Behind the user of a commode chair, this part takes 250 N of lean and stops the toilet lid when it is open at 95°. From the middle of the lid's hinge axis, two M6 x 40 bolts pass fore and aft through the 22.2 mm rear uprights 70.6 mm up and 247.7 mm to each side, where the uprights' axes lie 5.6 mm in front of the hinge and lean 3.5° inward and 4.5° forward as they rise; the lid's outer face is 34.6 mm from the hinge axis, and the lean acts 209 mm above it. It must come off by hand when the chair stands over a toilet, it lives in damp rooms, and 60,000 a year are wanted.

A single S355 tube, 22.2 mm with a 3 mm wall, runs up from one upright, across and down to the other in four bends of 45 mm radius. Its top lies 64 mm behind the hinge and 209 mm above it, where the lid meets it at 95°.

The ends are pressed flat, about 33 x 6 mm, and lie against the backs of the uprights, so no bracket or weld is needed. They decide the wall: 125 N x 138 mm over 145 mm³ is 119 MPa, and I estimate 225 MPa at the edge of the 6.6 mm hole, against a yield of 355. Ends pressed from a 1.2 mm tube would see about 675 MPa. The hole is 32 mm from the tube's end. A 3 mm vent under the middle of the top opens the otherwise closed tube, and the whole is powder coated.

CAD program (CadQuery, mm):

```python
"""Backrest. One tube, whose flattened ends are bolted behind the uprights.

The origin is on the floor, midway between the chair's legs; y runs to the rear and z up.
The middle of the lid's hinge axis is at (0, CROSS_Y, CROSS_Z), which is (0, 160.5, 404).
"""

from math import cos, pi, radians, sin, tan
import cadquery as cq

TUBE_D = 22.2  # 7/8 in steel tube
TUBE_R = TUBE_D / 2
BEND_R = 45
ARM_X, ARM_Z = 240, 600  # axis of the arm tube
ARM_HALF = 145  # middle of the arm to the axis of a leg
LEAN, SPLAY = 3.5, 4.5  # the legs stand out sideways, and fore and aft
LEG_L = ARM_Z / cos(radians(LEAN)) / cos(radians(SPLAY))  # arm to floor; heights on a leg are taken along it from the floor
CROSS_Z = 404
CROSS_Y = ARM_HALF + (ARM_Z - CROSS_Z) / cos(radians(LEAN)) * tan(radians(SPLAY))
VENT_D = 3
SEAT_TOP = 32
LID_WALL = 2.4
LID_FACE = SEAT_TOP + 0.2
LID_OPEN = 95
BACK_LOW, BOLT_AT, FLAT_TOP, BACK_KNEE = 445, 477, 490, 534  # along the rear leg
BACK_WALL = 3  # doubled, it carries the lean at the bolts
FLAT_T, FLAT_W, FLAT_RUN_OUT = 2 * BACK_WALL, pi * (TUBE_D - BACK_WALL) / 2 + BACK_WALL, 1.2 * TUBE_D  # the ends are pressed flat, not cupped
BACK_X, BACK_Z = 232, 613
BACK_Y = CROSS_Y + (LID_FACE + LID_WALL + TUBE_R - (BACK_Z - CROSS_Z) * cos(radians(LID_OPEN))) / sin(radians(LID_OPEN))  # the open lid leans on it
BOLT_HOLE = 6.6
REAR_LEGS = [
    cq.Location((side * ARM_X, 0, ARM_Z), (0, 1, 0), -side * LEAN)
    * cq.Location((0, ARM_HALF, 0), (1, 0, 0), SPLAY)
    * cq.Location((0, 0, -LEG_L))
    for side in (1, -1)
]


def spot(place, x=0, y=0, z=0):
    return cq.Vector(*(place * cq.Location((x, y, z))).toTuple()[0])


def bent_tube(path, d, wall):
    """A tube along a path."""
    start = cq.Plane(origin=path.positionAt(0), normal=path.tangentAt(0))
    return (
        cq.Workplane(start)
        .circle(d / 2)
        .circle(d / 2 - wall)
        .sweep(path, transition="transformed")
    )


BACK_CORNERS = [
    spot(REAR_LEGS[0], 0, TUBE_D, BACK_KNEE),
    cq.Vector(BACK_X, BACK_Y, BACK_Z),
    cq.Vector(-BACK_X, BACK_Y, BACK_Z),
    spot(REAR_LEGS[1], 0, TUBE_D, BACK_KNEE),
]


def pressed_end():
    """An end of the backrest, pressed shut to the side of the upright."""

    def run_out(inset):
        return (
            cq.Workplane("XY", origin=(0, TUBE_R + BACK_WALL, FLAT_TOP))
            .slot2D(FLAT_W - 2 * inset, max(FLAT_T - 2 * inset, 0.1))
            .workplane(offset=FLAT_RUN_OUT)
            .center(0, TUBE_R - BACK_WALL)
            .slot2D(TUBE_D - 2 * inset - 0.1, TUBE_D - 2 * inset - 0.3)
            .loft(ruled=True)
        )

    flat = (
        cq.Workplane("XY", origin=(0, TUBE_R + BACK_WALL, BACK_LOW))
        .slot2D(FLAT_W, FLAT_T)
        .extrude(FLAT_TOP - BACK_LOW)
    )
    bolt_hole = (
        cq.Workplane("XZ", origin=(0, TUBE_R, BOLT_AT))
        .circle(BOLT_HOLE / 2)
        .extrude(-TUBE_R)
    )
    return run_out(0).cut(run_out(BACK_WALL)).union(flat).cut(bolt_hole)


ends = [spot(leg, 0, TUBE_D, FLAT_TOP + FLAT_RUN_OUT) for leg in REAR_LEGS]
path = cq.Wire.makePolygon([ends[0], *BACK_CORNERS, ends[1]]).fillet(BEND_R)

back = bent_tube(path, TUBE_D, BACK_WALL)
for leg in REAR_LEGS:
    back = back.union(cq.Workplane(obj=pressed_end().val().moved(leg)))

vent = (
    cq.Workplane("XY", origin=(0, BACK_Y, BACK_Z))
    .circle(VENT_D / 2)
    .extrude(-TUBE_D)
)

result = back.cut(vent)
```
